- Floats between oil and air inside a hydraulic piston, and makes room for the oil as it warms and cools.
- Bore: 11.0 mm, hardened stainless steel.
- From the bore's floor, which is the oil side, to the rim of a retainer: 14.4 mm. The rim is a ring of 9.6 mm inside diameter. The piece rests against either end at the limits.
- It must sweep at least 0.95 ml.
- Spring on the air side: 9 mm outside, 0.7 mm wire, 6 to 16 N. It must stay centred.
- Pressure across it: 0.6 to 1.7 bar, from the spring.
- Silicone oil, −20 to 60 °C; slow movement, no access for years.
- 1,500 a year.

0.95 ml in an 11 mm bore takes 10 mm of travel, so at most 4.4 mm of the 14.4 is left for the piston's body. I make it 3.4 mm, which gives 11 mm of travel and 1.05 ml.

That height just holds one O-ring of 1 mm cord: a groove 1.4 mm wide with 1 mm of metal on either side. The groove is 0.8 mm deep from the bore, so the cord is squeezed by a fifth. That seals at under 2 bar and still lets 6 N of spring move the piston.

The body is 10.95 mm, for 0.05 mm of play. It is phosphor bronze, which slides on hardened stainless steel without seizing. A peg of 7.3 x 1.2 mm enters the spring's 7.6 mm inside and centres it, and it passes into the retainer at the upper end. The whole piece is turned from bar in one chucking.

The part in CadQuery (millimetres):

```python
"""Compensator piston."""

import cadquery as cq

SPIGOT_PLAY = 0.05
GROOVE = {1: (1.4, 0.8), 1.5: (2.1, 1.2)}
COMP_BORE = 11
COMP_H, COMP_PEG_D, COMP_PEG_H, COMP_RING_Z = 3.4, 7.3, 1.2, 1


def oring_groove(bore, z, cord):
    """The groove from z upward, in a piece that seals in that bore."""
    width, depth = GROOVE[cord]
    return (
        cq.Workplane("XY")
        .workplane(offset=z)
        .circle((bore + 1) / 2)
        .circle(bore / 2 - depth)
        .extrude(width)
    )


piston = (
    cq.Workplane("XY")
    .circle((COMP_BORE - SPIGOT_PLAY) / 2)
    .extrude(COMP_H)
    .faces("<Z")
    .edges()
    .chamfer(0.3)
    .faces(">Z")
    .workplane()
    .circle(COMP_PEG_D / 2)
    .extrude(COMP_PEG_H)
    .faces(">Z")
    .edges()
    .chamfer(0.3)
    .cut(oring_groove(COMP_BORE, COMP_RING_Z, 1))
)

result = piston
```
